- Pushes a rope jaw up the rope, so that a safety lock closes.
- Datum: the axis of a 22 mm pin that carries the coil; x down the rope, y toward it, z from the housing's mid-plane.
- Fixed rest: a 22 mm round post at x 66.5, y -1.5, from z -6 to -19.
- The jaw's flat end faces down the rope. It moves from x -30 (shut) to x -6.5 (open), and can be pressed at y 28 to 35.
- Links swing past the jaw, so the pushing end must stay within z ±7.5.
- Housing walls at z ±19.
- Push: at least 50 N shut, at most 150 N open.
- Outdoors. 3,000 a year.

I wind 3.8 mm spring wire, grade DH, to a mean diameter of 28 mm, with 5.2 turns; in place, with the jaw shut, it has 5.3. The coil is 26 mm long and reaches from close to the rear wall to z 7.3. One leg, 66 mm long, lies on the post; the other leaves the coil at z 5.4 and stays clear of the links.

The rate is E x I / length = 206,000 x 10.2 / 498, or about 4.2 Nm per radian. Wound 25 degrees at the shut position it gives 1.85 Nm, and 65 N on the jaw. The jaw's stroke winds it another 41 degrees, to 4.9 Nm and 141 N. The bending stress is then 32 M / (π d³) x 1.11, about 1,010 MPa, which this wire carries after stress relief.

The jaw slides across the leg as it moves, so the leg ends in a round nose of 8 mm radius instead of a cut end. A wire former makes it, and zinc flake protects it without charging the hard wire with hydrogen.

CAD program (FreeCAD, mm):

```python
"""Torsion spring, drawn as it sits with the jaw shut, already wound 25 degrees.

Make it with the jaw's leg turned back 25 degrees, anticlockwise seen from +z; the free coil then has 5.2 turns.
The origin lies on the coil's axis at the brief's z -16.8; y runs along the post's leg, 22.6 degrees from the brief's x toward the rope.
The pins' places below are counted from the housing's inlet end and its middle line.
"""

import FreeCAD as App
import Part
from FreeCAD import Vector
from math import acos, asin, atan2, cos, degrees, radians, sin

LINK_PIN, LINK_PITCH = Vector(21.5, 46.5, 0), 52
LUG_PINS = [Vector(181, side * 41.5, 0) for side in (1, -1)]
SPRING_PIN = Vector(114.5, -40, 0)
SPACER_D = 22
JAW_L = 78
BOSS_BACK = 3.5
BOSS_OFFSET = 11.5
GRIP = Vector(3.5, -46.5, 0)
BOSSES = [GRIP + Vector(side * BOSS_OFFSET / 2, side * BOSS_BACK, 0) for side in (-1, 1)]
WIRE = 3.8
COIL_R = 14
COIL_PITCH = 4.2
COILS = 5
POST_LEG = 66
JAW_LEG = 18
BEND_R, KINK, KINK_L, NOSE_ARC = 8, 45, 4, 70  # the jaw's leg ends in a round nose


def angle_of(v):
    return degrees(atan2(v.y, v.x))


def bend(heading, turn):
    """Step from the start to the end of a bend that sets out at heading."""
    chord = 2 * BEND_R * sin(radians(abs(turn) / 2))
    direction = radians(heading + turn / 2)
    return Vector(chord * cos(direction), chord * sin(direction), 0)


TO_POST = LUG_PINS[1] - SPRING_PIN
POST_LEG_ANGLE = angle_of(TO_POST) + degrees(asin((COIL_R + (WIRE + SPACER_D) / 2) / TO_POST.Length))
NOSE = Vector(  # its centre, x along the leg
    JAW_LEG + KINK_L * cos(radians(KINK)) + 2 * BEND_R * sin(radians(KINK)),
    COIL_R + BEND_R + KINK_L * sin(radians(KINK)) - 2 * BEND_R * cos(radians(KINK)),
    0,
)
JAW_END = (LINK_PIN + BOSSES[0]).x + (LINK_PITCH + JAW_L) / 2
JAW_LEG_ANGLE = degrees(acos((JAW_END + BEND_R + WIRE / 2 - SPRING_PIN.x) / NOSE.Length)) - angle_of(NOSE)
WOUND = 360 * COILS + 180 + POST_LEG_ANGLE - JAW_LEG_ANGLE
COIL_H = COIL_PITCH * WOUND / 360
COIL_END = App.Placement(Vector(0, 0, COIL_H), App.Rotation(Vector(0, 0, 1), -90 - WOUND))

leg = Part.makeLine(Vector(COIL_R, POST_LEG, 0), Vector(COIL_R, 0, 0))
coil = Part.makeHelix(COIL_PITCH, COIL_H, COIL_R, 0, True)

leg_start = Vector(0, COIL_R, 0)
kink_start = Vector(JAW_LEG, COIL_R, 0)
kink_mid = kink_start + bend(0, KINK / 2)
kink_end = kink_start + bend(0, KINK)
nose_start = kink_end + Vector(KINK_L * cos(radians(KINK)), KINK_L * sin(radians(KINK)), 0)
nose_mid = nose_start + bend(KINK, -NOSE_ARC / 2)
nose_end = nose_start + bend(KINK, -NOSE_ARC)
p = [
    COIL_END.multVec(v)
    for v in (leg_start, kink_start, kink_mid, kink_end, nose_start, nose_mid, nose_end)
]
jaw_leg = [
    Part.makeLine(p[0], p[1]),
    Part.Arc(p[1], p[2], p[3]).toShape(),
    Part.makeLine(p[3], p[4]),
    Part.Arc(p[4], p[5], p[6]).toShape(),
]
path = Part.Wire([leg, *coil.Edges, *jaw_leg])

profile = Part.Wire(Part.makeCircle(WIRE / 2, Vector(COIL_R, POST_LEG, 0), Vector(0, 1, 0)))
spring = path.makePipeShell([profile], True, False)

result = spring
Part.show(result)
```
